- Shaft of a small motor's rotor. Datum: its front end.
- Pinion: 3 mm wide, bore 1.98 mm, pressed on from 0 to 3 mm.
- Bearings: oil-filled bronze sleeves, bore 2.03 mm, from 4.4 to 7.4 mm and from 36.4 mm on.
- Steel core: 16 mm long, bore 2.05 mm, from 10.6 to 26.6 mm. It comes on over one end and must not turn.
- Commutator: bore 2.04 mm, bonded on from 29.8 to 35.9 mm.
- Free length: from −0.3 to 39.5 mm.
- Speed up to 9,200 rpm; torque 2.4 mN m, 11 in a stall.
- Dry indoor use, never re-oiled.
- Yearly: 20,000.

A 2.05 mm wire is almost the right size for both bearings, so I remove little more than the 0.05 mm that the grinding needs. The shaft is cut to 39 mm, which leaves 0.5 mm free at the rear and still puts 2.6 mm into that bearing.

The core is the awkward neighbour. It has to slide over a journal and then grip. A straight knurl, raised to 2.1 mm over exactly the core's 16 mm, does both: the 2.05 mm bore passes the plain 2 mm ends freely and bites on the knurl. A 0.3 mm taper at each end of the knurl starts it straight.

The journals run in bronze at up to 9,200 rpm, so the steel is 420 stainless, hardened after knurling. Both ends are then ground to 2 mm, which leaves 0.03 mm of play in the sleeves and a 0.02 mm press for the pinion. The tips have 0.2 mm chamfers.

The model, in FreeCAD:

```python
"""Rotor shaft."""

import FreeCAD as App
import Part
from FreeCAD import Vector

LEAD_IN = 0.3
ROTOR_SHAFT_D = 2
ROTOR_SHAFT_L = 39
ROTOR_SHAFT_Z = -5.7
KNURL_D = 2.1
LAMINATIONS, LAMINATION_T, STACK_Z = 32, 0.5, 4.9
STACK_L = LAMINATIONS * LAMINATION_T  # the die counts its sheets to this height, within 0.25


def section(corners):
    """A half section (radius, z) to revolve about Z."""
    points = [Vector(r, 0, z) for r, z in corners]
    return Part.Face(Part.makePolygon(points + points[:1]))


def rotor_shaft_section():
    """From the front end: journal, knurl with a lead-in at each end, journal."""
    r, knurl, c, start = ROTOR_SHAFT_D / 2, KNURL_D / 2, ROTOR_SHAFT_D / 10, STACK_Z - ROTOR_SHAFT_Z
    return [(r - c, 0), (r, c), (r, start - LEAD_IN), (knurl, start), (knurl, start + STACK_L), (r, start + STACK_L + LEAD_IN), (r, ROTOR_SHAFT_L - c), (r - c, ROTOR_SHAFT_L)]


shaft = section([(0, 0), *rotor_shaft_section(), (0, ROTOR_SHAFT_L)]).revolve(Vector(0, 0, 0), Vector(0, 0, 1), 360)

result = shaft
Part.show(result)
```
